Design the node at the top of each upright in a worn lifting aid's back frame. It joins three things. Measure from the middle of the upright's top end, x outward, z up.

1. The upright: a 15.9 mm tube, cut square at z = 0, welded.
2. A brace's plug: its axis passes (27, 28) in x, z and rises inward at 47 degrees. Its 13.9 mm neck ends 22 mm beyond that point. Welded.
3. A mast guide: its side face is at x = -5.5, from z = 39 to 66, with a 0.5 mm shim between. An M4 × 30 cap screw along x at z = 58 enters its thread, which is 12 mm deep. The head must not stand proud.

With 200 N on one arm only, the guide pushes sideways with about 160 N; a separate plate takes the fore-and-aft load. The frame distorts a little in welding. Yearly need: 400.

A straight bar as wide as the upright would end at x = 8, and the plug's neck stops at x = 12 on its axis, so they would hardly touch. The head therefore flares: its outer edge follows a 250 mm radius and reaches x = 30 at the top, 81 mm up.

It is milled from 6061, which welds to the tubes, lying flat and rounded from both sides. It is 16.2 mm thick, just over the upright, with 8 mm edge radii that continue the tube's round shape. The top has a shallow hollow.

A 14 mm hole takes the plug's neck. A flat at x = -5 faces the guide and leaves the 0.5 mm for the shim. The screw's seat is at x = 14, so the 8 mm counterbore is nearly 7 mm deep and hides the 4 mm head. About 10 mm of thread engage. The 4.8 mm clearance hole allows for distortion.

CAD program (CadQuery, mm):

```python
"""Rail head, the node on top of the upright, or rail.

The part's origin is the middle of the upright's top end, x outward and z up. The constants that place tubes and guide on the frame count from the middle of the hip axis.
"""

import math
import cadquery as cq

LOOSE = {3: 3.6, 4: 4.8}  # clearance holes for M3 and M4, ISO 273 coarse series, where a screw meets the welded frame
TUBE = 19.05
SIDE_TOP, SIDE_SLOPE = (58, 373), 47  # x and z where the side tube starts, and its fall
RAIL_X = 31
RAIL_TOP = 345
HEAD_H, HEAD_EDGE, HEAD_T = 81, 8, 16.2  # height, radius of its edges; an even thickness
HEAD_LEAN, HEAD_FLARE = 2.5, (250, 5.5)  # of its inner edge; radius of its outer edge, and that edge's lean at the foot
HEAD_NOTCH = (22, 3)  # radius and depth of the hollow between its horns
STUB_NECK = 14
STUB_L = 22
GUIDE_Z, GUIDE_PAD_X = 403, 26  # screws between rail heads and mast guide
GUIDE_SEAT_X, GUIDE_BORE, GUIDE_RELIEF = 45, 8, 10
MAST_Z = dict(collar=141, foot=164, foot_top=187, clamp=293, sleeve=320, guide=384, top=411)


def polar(radius, angle):
    return (radius * math.cos(math.radians(angle)), radius * math.sin(math.radians(angle)))


def outer_x(z):
    """Where the flared outer edge stands at height z."""
    radius, angle = HEAD_FLARE
    x, y = polar(radius, -angle)
    return HEAD_T / 2 + x - math.sqrt(radius**2 - (z - y) ** 2)


HEAD_SEAT = (GUIDE_SEAT_X - RAIL_X, 0, GUIDE_Z - RAIL_TOP)
STUB_X, STUB_Z = polar(1, 90 - SIDE_SLOPE)  # across the stub; its axis is the sketch's y
STUB = cq.Plane(
    origin=(SIDE_TOP[0] - RAIL_X, 0, SIDE_TOP[1] - RAIL_TOP),
    xDir=(STUB_X, 0, STUB_Z),
    normal=(0, -1, 0),
)
RELIEF_X, RELIEF_Z = GUIDE_PAD_X - RAIL_X - GUIDE_RELIEF / 2, MAST_Z["guide"] - RAIL_TOP - 1  # centre of the round end of the flat for the guide

inner_top = -HEAD_T / 2 + HEAD_H * math.tan(math.radians(HEAD_LEAN))
outer_top = outer_x(HEAD_H)

head = (
    cq.Workplane("XZ")
    .moveTo(-HEAD_T / 2, 0)
    .lineTo(HEAD_T / 2, 0)
    .threePointArc((outer_x(HEAD_H / 2), HEAD_H / 2), (outer_top, HEAD_H))
    .lineTo(inner_top, HEAD_H)
    .close()
    .extrude(HEAD_T / 2, both=True)
    .edges()
    .filter(lambda e: e.Length() > HEAD_H - 1)
    .fillet(HEAD_EDGE)
)

notch = (
    cq.Workplane("XZ")
    .moveTo((inner_top + outer_top) / 2, HEAD_H + HEAD_NOTCH[0] - HEAD_NOTCH[1])
    .circle(HEAD_NOTCH[0])
    .extrude(HEAD_T, both=True)
)
relief = (
    cq.Workplane("XZ")
    .moveTo(RELIEF_X, RELIEF_Z + HEAD_H / 2)
    .slot2D(HEAD_H + GUIDE_RELIEF, GUIDE_RELIEF, 90)
    .extrude(HEAD_T, both=True)
)
screw = cq.Workplane("YZ", origin=HEAD_SEAT).circle(LOOSE[4] / 2).extrude(2 * TUBE, both=True)
bore = cq.Workplane("YZ", origin=HEAD_SEAT).circle(GUIDE_BORE / 2).extrude(TUBE)
stub = (
    cq.Workplane(STUB)
    .polyline([(0, 0), (STUB_NECK / 2, 0), (STUB_NECK / 2, STUB_L), (0, STUB_L + 0.3 * STUB_NECK)])
    .close()
    .revolve(360, (0, 0), (0, 1))
)

result = head.cut(notch).cut(relief).cut(screw).cut(bore).cut(stub)
```
